A mower's console has six keys in a row at 14 mm pitch. They have to work push switches inside a sealed housing, and no water may get in when the machine is hosed down (IPX5).

Take the top face of the housing lid as zero. The lid is 2.5 mm thick and has a hole of 11.6 mm under each key. The switch tops lie between 3.2 and 3.5 mm below zero. A console panel is bonded onto the lid. Its underside has a recess of 90.6 x 16.6 mm, 1 mm deep, over the row. Its top is at +2.5 mm, with a 9.8 mm hole for each key. A finger must find the keys by touch and feel the switch click. The console sees sun and frost. Quantity: 20,000 sets a year.

One silicone mat carries all six keys, so there is a single seal to make, and silicone stays soft in frost. It is pressed in a mould.

The mat is 90 x 16 mm. Its edge is 1.3 mm thick for a width of 1 mm and the rest is 1 mm, so the 1 mm recess squeezes only that edge, by about a quarter. This forms a closed seal line round the whole row.

Each key is 9 mm across at its foot, tapers by 5° and stands 1 mm above the panel, where a finger finds it. It hangs in a ring of web 0.5 mm thick and 1.3 mm wide, over the lid's hole, so it moves without dragging the mat. The key is hollowed to 7 mm. From its roof a 3.4 mm plunger reaches 3.1 mm below the lid's top and ends just short of the switch.

The part in FreeCAD (millimetres):

```python
"""Key mat. The lid's top, zero in the brief, lies at z = 186 (POD_Z) here, and the row of keys at y = -70."""

import math
import FreeCAD as App
import Part
from FreeCAD import Vector

POD_Z = 186
BOARD_T = 1.6
CONSOLE_Z = 176
PANEL_Z = 188.5
KEY_Y = -70
KEY_PITCH = 14
KEYS = 6
KEY_D = 9
MAT, KEY_WEB_D = (KEYS * KEY_PITCH + 6, 16), 11.6


def block(w, l, r, z0, z1, at=(0, 0)):
    """A block from z0 to z1, centred at the place, its upright edges rounded by r."""
    box = Part.makeBox(w, l, z1 - z0, Vector(at[0] - w / 2, at[1] - l / 2, z0))
    upright = [e for e in box.Edges if e.BoundBox.XLength < 0.001 and e.BoundBox.YLength < 0.001]
    return box.makeFillet(r, upright)


def post(d, z0, z1, draft=1.0):
    """A round post or hole of diameter d at z0, narrowing toward z1 by the draft."""
    h = abs(z1 - z0)
    return Part.makeCone(d / 2, d / 2 - h * math.tan(math.radians(draft)), h, Vector(0, 0, z0), Vector(0, 0, z1 - z0))


def put(solid, places):
    """Copies of the feature, one at each place."""
    return [solid.translated(Vector(x, y, 0)) for x, y in places]


def key_places():
    return [((k - (KEYS - 1) / 2) * KEY_PITCH, KEY_Y) for k in range(KEYS)]


mat = block(*MAT, 3, POD_Z, POD_Z + 1.3, (0, KEY_Y))
mat = mat.cut(block(MAT[0] - 2, MAT[1] - 2, 2, POD_Z + 1, POD_Z + 1.3, (0, KEY_Y)))  # leaves a rim, which the panel squeezes by a quarter
mat = mat.fuse(put(post(KEY_D, POD_Z + 1, PANEL_Z + 1, 5), key_places())).removeSplitter()
hollow = post(KEY_D - 2, POD_Z, POD_Z + 2, 5).fuse(post(KEY_WEB_D, POD_Z, POD_Z + 0.5, 5))
mat = mat.cut(put(hollow, key_places()))  # each key hangs in a thin web
mat = mat.fuse(put(post(3.4, POD_Z + 2, CONSOLE_Z + BOARD_T + 5.3, 2), key_places())).removeSplitter()

result = mat
Part.show(result)
```
